An ultrasonic sensor tells a test station whether a bottle stands in place. Design what holds it.

The datum is the bottle's axis, on the top face of the base plate.
- Sensor: M12 barrel, 50 mm long, looking level at the axis from 40 mm up. It sees from 15 to 120 mm. Two nuts, 18 mm across flats and 6 mm thick, clamp it.
- Bottles are 56 to 120 mm across.
- Base plate: M4 threads at 70 mm behind the axis, 11 mm to each side. The plate ends at 92 mm.
- A bottle seat fills the room up to 40 mm behind the axis.

A cleaning brush or a hand may knock the sensor with 50 N. Expect drips and broken glass. Twelve are needed a year.

An angle with one bend does it, laser-cut from 2 mm stainless 304, which needs no coating against drips.

The upright leg's rear face stands 88 mm behind the axis. With a nut on each side the sensor's face can be set at 78 mm: 50 mm from the narrowest bottle and 18 mm from the widest, both inside its range, though the widest by only 3 mm. The 12.2 mm hole is 40 mm up, and the leg is 36 mm wide and 54 mm high, so the nuts bear fully.

The foot points toward the bottle, because the plate ends just behind the leg. It is 26 mm long and stays clear of the seat. Its two 4.5 mm holes lie well off the bend, so they keep their shape.

The worst knock is 50 N slanting up and forward on the barrel's far end, 70 mm from the screws in a straight line: 3.5 N m. Across the screw holes 27 mm of width is left, which with the outer edges broken gives 196 MPa, just below the yield stress of about 205 MPa.

Left sharp, the cut edges, the leg's two top corners and the foot's two corners toward the bottle could cut a hand that cleans here. So these four corners are rounded to 3 mm, and the edges all round the sheet are broken by 0.3 mm. The holes' edges stay as cut, because nuts, screw heads and base plate cover them.

The part in build123d (millimetres):

```python
"""Sensor bracket. The origin is midway along the foot's underside, in the plane of the leg's rear face; +y points toward the bottle, whose axis is at y = 88."""

from build123d import *

CLEAR = {3: 3.4, 4: 4.5, 5: 5.5, 6: 6.6, 8: 9}
BRACKET_W = 36
BRACKET_H = 54
BRACKET_FOOT = 26
BRACKET_T = 2
BRACKET_R = 3  # rounds the free corners for the hand
EDGE_BREAK = 0.3
BRACKET_SCREW = (11, 18)
EYE_Z = 40
EYE_HOLE = 12.2
UP = (0, 0, 1)
RIGHT = (1, 0, 0)
NEAR = (0, -1, 0)
FAR = (0, 1, 0)


def at(origin, way=UP, x=None):
    """A place whose z points along way."""
    return Plane(origin=origin, z_dir=way, x_dir=x or (FAR if abs(Vector(way).X) > 0.9 else RIGHT)).location


def turned(outline, mode=Mode.ADD):
    """Revolves an outline of (diameter, z) about z."""
    add(Solid.revolve(Face(Wire.make_polygon([(d / 2, 0, z) for d, z in outline])), 360, Axis.Z), mode=mode)


def bored(d, deep, lead=0):
    """A flat-bottomed hole down from z = 0, with a lead-in."""
    mouth = [(d + 2 * lead, 0), (d, -lead)] if lead else [(d, 0)]
    turned([(0, 0), *mouth, (d, -deep), (0, -deep)], Mode.SUBTRACT)


def shifted(points, by):
    return [(x + by[0], y + by[1]) for x, y in points]


def pair(half, centre=(0, 0)):
    return shifted([(-half, 0), (half, 0)], centre)


with BuildPart() as bracket:
    with BuildSketch(Plane.YZ) as side:
        Polygon((0, 0), (BRACKET_FOOT, 0), (BRACKET_FOOT, BRACKET_T), (BRACKET_T, BRACKET_T), (BRACKET_T, BRACKET_H), (0, BRACKET_H), align=None)
        fillet(side.vertices().sort_by_distance((0, 0, 0))[0], 2 * BRACKET_T)
        fillet(side.vertices().sort_by_distance((BRACKET_T, BRACKET_T, 0))[0], BRACKET_T)
    extrude(amount=BRACKET_W / 2, both=True)
    fillet(bracket.edges().filter_by(Axis.Y).group_by(Axis.Z)[-1], BRACKET_R)  # the leg's top corners
    fillet(bracket.edges().filter_by(Axis.Z).group_by(Axis.Y)[-1], BRACKET_R)  # the foot's corners toward the bottle
    # The sheet's outline on both sides: all edges but those through its thickness and those along the bend
    outline = [edge for edge in bracket.edges() if round(edge.length, 2) not in (BRACKET_T, BRACKET_W)]
    chamfer(outline, EDGE_BREAK)
    with Locations(*pair(BRACKET_SCREW[0], (0, BRACKET_SCREW[1]))):
        Hole(CLEAR[4] / 2)
    with Locations(at((0, 0, EYE_Z), NEAR)):
        bored(EYE_HOLE, BRACKET_T)

result = bracket.part
```
